Inside a toy robot's pelvis, a crank swings each leg through this part. It also keeps the leg on the body.

Distances out are from the robot's middle; heights are from the hip axis.

- Hip rod: fixed steel, 2.5 mm, ends at 20 out.
- Crank pin: acetal, 4.0 mm, circles at a radius of 3 about a point 12 up. It is free from 12.7 to 16.3 out.
- Body wall: 17.8 to 20.6 out, with an 8.4 mm hole.
- Thigh: inner face at 21 out, with a hexagon socket to 27, which tapers from 6.6 across flats at its mouth to 6.5 at its floor. A 2.3 mm screw comes through its floor from outside and reaches 6.2 mm inward.
- Swing: 14.5° each way, 65 times a minute, greased.
- Worst twist: 1.02 N m from a pushed foot, with the crank at the end of its swing.
- Outward pull: 90 N.
- No play between this part and the thigh.
- 200,000 a year.

The crank pin's distance from the hip changes as it turns, so it needs a slot, 4.2 mm wide. It runs from 6.6 to 17.4 mm up, 0.4 mm past the pin at either end.

At the end of the swing the pin is 11.6 mm from the hip and bears with 1,020 / 11.6 = 88 N. An open fork with these 2.9 x 3 mm bars would see about 105 MPa and fail. I close the slot's end, so both bars share the load, at roughly 60 MPa. That is close to acetal's 65 or so, and needs a test. Acetal is still my choice, because the greased pin and rod run in it without bushes, and one moulding does everything. Acetal wears faster on the acetal pin than on the steel rod, so the test must cover the slot's wear too.

A collar 9.8 mm across stops 0.4 mm inside the body wall and takes the 90 N pull. An 8.0 mm hub passes through the hole. The hexagon is 0.06 mm oversize and slightly tapered, so the screw draws it tight in the thigh. The rod's bore is 2.6 mm.

CAD program (CadQuery, mm):

```python
"""Hip lever. Built about the hip axis. The crank pin runs in its slot; a screw draws its hexagon into the thigh, and its collar keeps the leg on the torso."""

import math
import cadquery as cq

LIMB_WALL = 2.8  # where a limb's collar bears
DRAFT = 1.0
FAR = 45  # past the lever's outer end, for cuts
PILOT_D = 1.85
PRESS = 0.06
ROD_D = 2.5
RUN = 0.2
CLOSE = 0.1
LEAD = 0.4  # lead-in chamfer
LEG_X = 30.5
CRANK_R, CRANK_RISE = 3, 12
HIP_FLAT_X = 20.6
THIGH_RELIEF = [(9.5, 16.3), (19.5, 22.4)]  # clears the pelvis: width, radius about the hip
CRANK_PIN_D = 4
LEVER_X = 12.9
LEVER_T = 3
HIP_HUB_D, HIP_HEX, HIP_HEX_L, LEVER_W = 8, 6.6, 6, 10
PIVOT_ROD_L = 40


def narrowing(length, draft):
    return length * math.tan(math.radians(draft))


def hexagon(flats):
    return [(flats / math.sqrt(3) * math.sin(k * math.pi / 3), flats / math.sqrt(3) * math.cos(k * math.pi / 3)) for k in range(6)]


def turned(points):
    """A solid turned about the hip axis from (radius, z) points."""
    return cq.Workplane("XZ").polyline(points).close().revolve(360, (0, 0, 0), (0, 1, 0))


def hip_lever_bore():
    """The rod's bore with its lead-in, then the screw's pilot hole, which widens outward."""
    rod_r, rod_end = (ROD_D + CLOSE) / 2, PIVOT_ROD_L / 2 + 0.4
    pilot_r = (PILOT_D - 0.05) / 2
    return turned([
        (0, LEVER_X - 1),
        (rod_r + LEAD, LEVER_X - 1),
        (rod_r + LEAD, LEVER_X),
        (rod_r, LEVER_X + LEAD),
        (rod_r, rod_end),
        (pilot_r + narrowing(0.4, 0.5), rod_end),
        (pilot_r + narrowing(FAR - PIVOT_ROD_L / 2, 0.5), FAR),
        (0, FAR),
    ])


slot, thigh_x = CRANK_PIN_D + RUN, LEG_X - THIGH_RELIEF[0][0]
way = (
    cq.Workplane("XY")
    .center(0, CRANK_RISE)
    .rect(slot, 2 * CRANK_R + slot + 0.6)
    .extrude(FAR)
    .edges("|Z")
    .fillet(slot / 2 - 0.05)
)

lever_l = CRANK_RISE + CRANK_R + LEVER_W
plate = (
    cq.Workplane("XY", origin=(0, (lever_l - LEVER_W) / 2, LEVER_X))
    .rect(LEVER_W, lever_l)
    .extrude(LEVER_T)
    .edges("|Z")
    .fillet(LEVER_W / 2 - 0.2)
)

# collar and hub
foot, collar_end, hub_end = LEVER_X + 1, HIP_FLAT_X - LIMB_WALL - 0.4, thigh_x - 0.2
collar_r, hub_r = (LEVER_W - 0.1) / 2, (HIP_HUB_D + 0.1) / 2
hub = turned([
    (0, foot),
    (collar_r, foot),
    (collar_r - narrowing(collar_end - foot, DRAFT), collar_end),
    (hub_r - narrowing(collar_end - foot, 0.5), collar_end),
    (hub_r - narrowing(hub_end - foot, 0.5), hub_end),
    (0, hub_end),
])

hex_l = HIP_HEX_L + 1
drive = (
    cq.Workplane("XY", origin=(0, 0, thigh_x - 1))
    .polyline(hexagon(HIP_HEX + PRESS))
    .close()
    .workplane(offset=hex_l)
    .polyline(hexagon(HIP_HEX + PRESS - 2 * narrowing(hex_l, 0.5)))
    .close()
    .loft(ruled=True)
    .faces(">Z")
    .edges()
    .chamfer(LEAD)
)

result = plate.union(hub).union(drive).cut(way).cut(hip_lever_bore())
```
